A small indoor robot runs on bought 80 x 30 mm rubber tyres with foam inserts, made for a 52 mm seat, with beads that measure 50 mm before stretching. Design the blue wheel centre that joins such a tyre to the drive: a brass hexagon, 12 mm across flats, enters from the inner side, ends 13 mm outboard of the wheel's inner face and is tapped M4 in its end for a 10 mm long screw. Each wheel passes up to 0.4 N m and, when somebody pushes down on the robot, 100 N; four are needed a year.

Four rims a year don't pay for a mould, so they are powder-printed nylon, dyed blue. They are printed with the axle upright, which keeps the tyre seat round.

The tyre sits on a 52 mm barrel between two flanges, and its beads grip because they are stretched by 2 mm. The inner flange is 55 mm across and the outer 56, so the rim goes into the tyre inner side first.

Torque enters through a hexagonal socket, 6 mm deep and 12.4 mm across flats. The 0.4 mm play lets the wheel slip on by hand, and the 18 mm hub leaves 1.8 mm of wall at the socket's corners. The M4 screw clamps a 3.5 mm web against the hexagon's end, which leaves 6.5 mm of its length for the thread.

Twelve dished spokes, 2.2 mm thick, carry the load from barrel to hub. Six dimples decorate the hub's face.

The model, in CadQuery:

```python
"""Rim."""

import cadquery as cq

TYRE_W = 30
RIM_D, RIM_SEAT_D, RIM_BORE, RIM_FLANGE = 56, 52, 49, 2
SPOKES, SPOKE_W = 12, 2.2
HUB_D, HUB_FACE = 18, 18.5
HUB_DIMPLES, DIMPLE_PCD, HUB_DIMPLE_D = 6, 13.4, 2
HUB_FLOOR = 13
HUB_WEB = 3.5
HEX, HEX_PLAY, HEX_DEPTH = 12, 0.4, 6  # 12 mm model-car wheel hexagon

seat, bore, lip = RIM_SEAT_D / 2, RIM_BORE / 2, RIM_D / 2
spoke = (
    cq.Workplane("XZ")
    .moveTo(HUB_D / 2 - 1, HUB_FACE - 1)
    .threePointArc((19, 22), (bore + 0.3, TYRE_W - 1.5))
    .lineTo(bore + 0.3, 22)
    .threePointArc((19, 17), (HUB_D / 2 - 1, HUB_FLOOR - 1))
    .close()
    .extrude(SPOKE_W / 2, both=True)
)
rim = (
    cq.Workplane("XZ")
    .polyline([(bore, 0), (lip - 0.5, 0), (lip - 0.5, RIM_FLANGE), (seat, RIM_FLANGE), (seat, TYRE_W - RIM_FLANGE), (lip, TYRE_W - RIM_FLANGE),
               (lip, TYRE_W), (bore, TYRE_W)])
    .close()
    .revolve(360, (0, 0), (0, 1))
)
hub = (
    cq.Workplane("XZ")
    .polyline([(0, HUB_FLOOR - HEX_DEPTH), (HUB_D / 2, HUB_FLOOR - HEX_DEPTH), (HUB_D / 2, HUB_FACE - 0.8), (HUB_D / 2 - 0.8, HUB_FACE), (0, HUB_FACE)])
    .close()
    .revolve(360, (0, 0), (0, 1))
)
rim = rim.union(hub)
for i in range(SPOKES):
    rim = rim.union(spoke.rotate((0, 0, 0), (0, 0, 1), i * 360 / SPOKES))

hexagon = (
    cq.Workplane("XY", origin=(0, 0, HUB_FLOOR - HEX_DEPTH))
    .polygon(6, HEX + HEX_PLAY, circumscribed=True)
    .extrude(HEX_DEPTH)
    .rotate((0, 0, 0), (0, 0, 1), 30)
)
hex_mouth = cq.selectors.BoxSelector(
    (-HUB_D / 2 + 0.5, -HUB_D / 2 + 0.5, HUB_FLOOR - HEX_DEPTH - 0.1),
    (HUB_D / 2 - 0.5, HUB_D / 2 - 0.5, HUB_FLOOR - HEX_DEPTH + 0.1),
    boundingbox=True,
)
rim = rim.cut(hexagon).edges(hex_mouth).chamfer(0.5)

hub_face = cq.Workplane("XY", origin=(0, 0, HUB_FACE))
rim = (
    rim.copyWorkplane(hub_face)
    .pushPoints([(0, 0)])
    .cboreHole(4.5, 9, HUB_FACE - HUB_FLOOR - HUB_WEB)
    .copyWorkplane(hub_face)
    .polarArray(DIMPLE_PCD / 2, 0, 360, HUB_DIMPLES)
    .hole(HUB_DIMPLE_D, 1)
)

result = rim
```
